A motor's coupling turns this part, which drives a belt pulley between two bearings. Take the pulley's middle as zero. Pulley and side flanges fill −12 to +12 mm; the pulley's bore is 14.02 mm with a keyway for a 5 × 5 × 16 mm key. The bearings are 12 mm in bore and 8 mm wide, with outer faces at +22.5 and −21.1 mm, and a loose 1.1 mm ring fills the gap between pulley and bearing on the minus side. The housing's face is at +25 mm. Beyond it the coupling grips at least 20 mm of a 12 mm shaft, which must end before +55 mm. Torque is 2 N m, and the belt pulls sideways with up to 1,100 N. The pulley must not creep along. Rental cells take 300 a year.

The belt's pull decides the strength. Over 35.6 mm between bearing centres, 1,100 N gives 1,100 × 35.6/4 = 9.8 N m. The 14 mm hub has 11 mm left under its keyway; taken as an 11 mm round, that is 75 MPa, which C45 bears unhardened. Torsion from 2 N m adds little.

The shaft is turned in one piece, 71.1 mm long. A collar, 17 mm across and 2.5 mm thick, fills the gap between pulley and bearing on the plus side. Pulley and flanges push on from the other end against it. The hub stops 0.1 mm short of the loose ring, so the ring presses on the flange and not on the shaft, and the stack is clamped once the bearing is on.

The bearing seats are ground to 12.01 mm for a light press. The input end is 12 mm, stands out 25 mm and has no keyway, since the coupling clamps. It is nickel plated against handling. The diameters given hold over the plating, so the steel of the seats, the hub and the input end is made smaller by twice its thickness.

CAD program (CadQuery, mm):

```python
"""Input shaft."""

import cadquery as cq

EDGE = 0.5  # chamfer on the shaft's minus end
PULLEY_FACE = 22
HUB_D = 14
FLANGE_T = 1
PULLEY_L = PULLEY_FACE + 2 * FLANGE_T
HEAD_W = 50
PILOT_DEPTH = 2.5
HEAD_BEARING = (12, 28, 8, 17.1)  # 6001
SHAFT_SEAT_D = HEAD_BEARING[0] + 0.01
WAVE_H = 1.4
INPUT_D, INPUT_L, INPUT_CHAMFER = 12, 25, 1  # h7
FIXED_END = HEAD_W / 2 - PILOT_DEPTH  # the outer faces of the two bearings
SPRUNG_END = FIXED_END - WAVE_H
COLLAR_D, COLLAR_T = 17, FIXED_END - HEAD_BEARING[2] - PULLEY_L / 2
HUB_END, HUB_EDGE = PULLEY_L / 2 - 0.1, 0.3  # short of the spacer, which so clamps the pulley and its flanges
KEY_W = 5
KEY_L = 16
KEYWAY_SHAFT = 3
KEYWAY_W = KEY_W - 0.02  # P9

seat = (
    cq.Workplane("XY", origin=(0, 0, -SPRUNG_END))
    .circle(SHAFT_SEAT_D / 2)
    .extrude(FIXED_END + SPRUNG_END)
    .edges("<Z")
    .chamfer(EDGE)
)
input_end = (
    cq.Workplane("XY")
    .circle(INPUT_D / 2)
    .extrude(HEAD_W / 2 + INPUT_L)
    .edges(">Z")
    .chamfer(INPUT_CHAMFER)
)
hub = (
    cq.Workplane("XY", origin=(0, 0, -HUB_END))
    .circle(HUB_D / 2)
    .extrude(PULLEY_L / 2 + HUB_END)
    .edges("<Z")
    .chamfer(HUB_EDGE)
)
collar = cq.Workplane("XY", origin=(0, 0, PULLEY_L / 2)).circle(COLLAR_D / 2).extrude(COLLAR_T)
keyway = (
    cq.Workplane("YZ", origin=(HUB_D / 2 - KEYWAY_SHAFT, 0, 0))
    .slot2D(KEY_L, KEYWAY_W, 90)
    .extrude(KEYWAY_SHAFT)
)

result = seat.union(input_end).union(hub).union(collar).cut(keyway)
```
